Two posts carry the ends of the cross beam in a benchtop pipetting robot, and one design has to serve at either end. Each stands on a flat aluminium deck 12 mm thick and holds the beam's underside 121 mm above it. The beam is a box 63.5 mm deep with a floor 6.35 mm thick; the last 60 mm at each end is free underneath, and tools can reach both the deck's underside and the inside of the beam. Pressing on eight pipette tips lifts the gantry with 160 N, 169 mm in front of the beam's middle, and near the end of travel almost all of this falls on one post. Splashes are wiped off with 70% ethanol; 600 posts are needed a year.

The post has to hold a tipping beam more than carry a weight: 160 N × 169 mm = 27 N m. It is therefore as deep as the beam, 63.5 mm, and 25 mm wide. Bending stress is then 27,000 / (25 × 63.5² / 6) = 1.6 MPa, so strength doesn't set the size; the seat and the threads do.

Each end has two M6 threads, 36 mm apart in the direction of tipping. Even over that distance the moment gives only 27,000 / 36 = 750 N. The lower threads are 14.5 mm deep and take screws through the deck. The upper ones are 11 mm deep and take screws through the beam's floor.

It is milled from aluminium 6061 and anodised against the ethanol. Milled ends matter because a difference in height between the two posts would tilt the beam. The hole pattern is symmetrical, so left and right are the same part.

The model, in CadQuery:

```python
"""Upright."""

import cadquery as cq

PITCH = {3: 0.5, 4: 0.7, 5: 0.8, 6: 1, 8: 1}  # the tapped M8 threads have the fine pitch
DECK_BOTTOM, DECK_TOP = 141, 153
BEAM_BOTTOM, WALL = 274, 6.35
WIDTH, DEPTH, HEIGHT = 335 - 310, 495.5 - 432, BEAM_BOTTOM - DECK_TOP
UPRIGHT_HOLES = [(0, -18), (0, 18)]
SCREW_D = 6
UPRIGHT_SCREW_LENGTH = 25
BEAM_SCREW_LENGTH = 16


def drill(piece, z, way, d, depth):
    holes = (
        cq.Workplane("XY", origin=(0, 0, z))
        .pushPoints(UPRIGHT_HOLES)
        .circle(d / 2)
        .extrude(way * depth)
    )
    return piece.cut(holes)


def tapped(piece, z, way, d, length):
    """Threads go 1.5 pitches past the screws' tips and their core holes as far again."""
    pitch = PITCH[d]
    piece = drill(piece, z, way, d, length + 1.5 * pitch)
    return drill(piece, z, way, d - pitch, length + 3 * pitch)


upright = cq.Workplane("XY").box(WIDTH, DEPTH, HEIGHT, centered=(True, True, False))

# where the heads bear: under the deck, and on the inside of the beam's wall
upright = tapped(upright, DECK_BOTTOM - DECK_TOP, 1, SCREW_D, UPRIGHT_SCREW_LENGTH)
upright = tapped(upright, HEIGHT + WALL, -1, SCREW_D, BEAM_SCREW_LENGTH)

result = upright
```
